The backstrap of a rollator's seat runs from one handle post round to the other. This part ties one end of it to a post. Datum: post centreline, at the middle height of the strap's end.

- Post: 17 × 32 mm with 5.5 mm corners, coated, and without a hole to spare here.
- Strap end: 7 mm thick, 61 mm high, in line with the post. It starts 42 mm ahead and runs forwards.
- A sitter leaning back pulls it forwards with 150 N.
- Tightened by hand with an M5 thumb screw and a plain nut.
- The handle housing's lower edge is 12 mm up; behind the post, the housing starts 40 mm back.
- With the handle right down, the underside lands on a collar 12 mm below the datum and stops it.
- One piece must serve left and right: 120,000 a year, used outdoors.

With no hole allowed in the post, the part grips it: a split ring, 24 mm high, fills the height between housing and collar. Its bore is 0.5 mm larger than the post at the foot and 0.1 mm at the top, and a 3 mm slit at the rear lets the M5 screw close it. The ears end 38.5 mm back, just short of the housing.

PA6-GF30 is stiff enough to clamp and still gives at the slit. It is injection moulded, with one slide for the bore and one for the strap's slot.

Ahead of the post a neck widens to a fork 54 mm high. Its slot is 7.7 mm at the mouth and about 7 mm at the bottom, so the strap is held snugly between cheeks about 3 mm thick. Three 4 mm rivets go through. They are spread in a triangle so that the end cannot turn, and each takes 50 N.

Both ears have a nut pocket, so the screw can enter from either side.

The model, in FreeCAD:

```python
"""Strap clamp. x points forwards, y up and z to the right; the datum on the post's centreline is at (0, 127.5, 0)."""

import math

import FreeCAD as App
import Part
from FreeCAD import Vector

DRAFT = 1
POST = (17, 32, 5.5)
CLAMP_Z, CLAMP_H, CLAMP_BOLT, CLAMP_EAR, CLAMP_W = 127.5, 24, -29.5, 7, 14
STRAP_RIVETS = [(50, 127.5), (66, 141.5), (66, 113.5)]
BACK_Y = 42
BACK_T = 3
BACK_PAD_T = 4


def outline(corners, z, inset=0):
    """The first, middle and last point of each corner (x, y, radius), anticlockwise, with the sides moved in by inset."""
    points = [Vector(x, y, z) for x, y, _ in corners]
    bends = []
    for i, (_, _, r) in enumerate(corners):
        back = (points[i - 1] - points[i]).normalize()
        ahead = (points[(i + 1) % len(points)] - points[i]).normalize()
        inwards = (back + ahead).normalize()
        half = back.getAngle(ahead) / 2
        move = math.copysign(inset, ahead.cross(back).z)  # negative at a hollow corner
        tip = points[i] + inwards * (move / math.sin(half))
        radius = r - move if r else 0
        reach = radius / math.tan(half)
        bends.append((tip + back * reach, tip + inwards * (radius / math.sin(half) - radius), tip + ahead * reach))
    return bends


def flat(bends):
    """The plane face within an outline."""
    edges = []
    for i, (first, middle, last) in enumerate(bends):
        edges.append(Part.LineSegment(bends[i - 1][2], first).toShape())
        if first.distanceToPoint(last) > 1e-6:
            edges.append(Part.Arc(first, middle, last).toShape())
    return Part.Face(Part.Wire(edges))


def drafted(corners, high, angle=DRAFT, start=0):
    """A flat shape raised along z with draft, from z = start."""
    low = outline(corners, start)
    top = outline(corners, start + high, high * math.tan(math.radians(angle)))
    faces = [flat(low), flat(top)]
    for i, (_, _, r) in enumerate(corners):
        side = [low[i - 1][2], low[i][0], top[i][0], top[i - 1][2], low[i - 1][2]]
        faces.append(Part.Face(Part.makePolygon(side)))
        if r:
            arc = Part.Arc(*low[i]).toShape()
            sweep = math.degrees(arc.LastParameter - arc.FirstParameter)
            slope = Part.LineSegment(low[i][0], top[i][0]).toShape()
            faces.append(slope.revolve(arc.Curve.Center, arc.Curve.Axis, sweep))
    shell = Part.makeShell(faces)
    shell.sewShape()
    return Part.makeSolid(shell)


def rectangle(x, y, width, height, r=0):
    """Corners of a rectangle centred on (x, y)."""
    w, h = width / 2, height / 2
    return [(x - w, y - h, r), (x + w, y - h, r), (x + w, y + h, r), (x - w, y + h, r)]


def clamp_block():
    """The right half of the block around the post, with its outer edges rounded."""
    high = POST[0] / 2 + 3.5
    inset = high * math.tan(math.radians(0.6))
    w, h = (POST[1] + 7) / 2, CLAMP_H / 2

    # Seen from above, then seen from the front; each runs 1 mm past the other
    above = flat(outline([(-w, 0, 0), (w, 0, 0), (w - inset, high, 8), (inset - w, high, 8)], 0))
    above = above.extrude(Vector(0, 0, CLAMP_H + 2))
    above = above.rotated(Vector(0, 0, 0), Vector(1, 0, 0), 90).translated(Vector(0, CLAMP_Z + h + 1, 0))
    front = [
        Vector(-w - 1, CLAMP_Z - h, 0),
        Vector(-w - 1, CLAMP_Z + h, 0),
        Vector(-w - 1, CLAMP_Z + h - inset, high),
        Vector(-w - 1, CLAMP_Z - h + inset, high),
    ]
    front = Part.Face(Part.makePolygon(front + front[:1])).extrude(Vector(2 * w + 2, 0, 0))
    return above.common(front)


def clamp_rooms():
    """The slit bore for the post, and the slot for the backstrap."""
    below = Vector(0, CLAMP_Z - CLAMP_H / 2 - 0.5, 0)
    front = Vector(80, CLAMP_Z, 0)
    section = rectangle(0, 0, POST[1] + 0.56, POST[0] + 0.56, POST[2] + 0.28)
    bore = drafted(section, CLAMP_H + 1, 0.55)
    slit = drafted(rectangle(-45 / 2, 0, 45, 3), CLAMP_H + 1, 0.55)
    slot = drafted(rectangle(0, 0, BACK_T + BACK_PAD_T + 0.76, 70), 81 - BACK_Y, 0.55)
    return (
        bore.rotated(Vector(0, 0, 0), Vector(1, 0, 0), -90).translated(below),
        slit.rotated(Vector(0, 0, 0), Vector(1, 0, 0), -90).translated(below),
        slot.rotated(Vector(0, 0, 0), Vector(0, 1, 0), -90).translated(front),
    )


def flared(*corners):  # forward, half the height, radius
    return [(y, CLAMP_Z - h, r) for y, h, r in corners] + [(y, CLAMP_Z + h, r) for y, h, r in corners[::-1]]


def mirrored(shape):
    return shape.mirror(Vector(0, 0, 0), Vector(0, 0, 1))


ear = [
    (-14, CLAMP_Z - 11, 0),
    (-14, CLAMP_Z + 11, 0),
    (CLAMP_BOLT - 9, CLAMP_Z + 11, 8),
    (CLAMP_BOLT - 9, CLAMP_Z - 11, 8),
]

# The right half, mirrored about the parting plane z = 0
clamp = clamp_block()
clamp = clamp.fuse(drafted(ear, CLAMP_EAR))
clamp = clamp.fuse(drafted(flared((16, 11.5, 0), (28, 11.5, 6), (35, 27, 4), (78, 27, 4)), CLAMP_W / 2))
clamp = clamp.removeSplitter()
clamp = clamp.fuse(mirrored(clamp)).removeSplitter()

# Lightening pockets and nut pockets, on both sides
pocket = drafted(
    flared((19.8, 8.1, 1), (30.2, 8.1, 6), (36.8, 23, 0.5), (38.2, 23, 0.5)),
    CLAMP_W / 2 - 1.7,
    start=-CLAMP_W / 2,
)
hexagon = [
    (CLAMP_BOLT + 4.8 * math.cos(math.radians(a)), CLAMP_Z + 4.8 * math.sin(math.radians(a)), 0)
    for a in range(0, 360, 60)
]
nut = drafted(hexagon, 2, start=-CLAMP_EAR)
for tool in (pocket, nut):
    clamp = clamp.cut(tool).cut(mirrored(tool))

for room in clamp_rooms():
    clamp = clamp.cut(room)

# Bolt and rivet holes
clamp = clamp.cut(Part.makeCylinder(5.3 / 2, 2 * CLAMP_W, Vector(CLAMP_BOLT, CLAMP_Z, -CLAMP_W)))
for x, y in STRAP_RIVETS:
    clamp = clamp.cut(Part.makeCylinder(4.1 / 2, 2 * CLAMP_W, Vector(x, y, -CLAMP_W)))

result = clamp.removeSplitter()
Part.show(result)
```
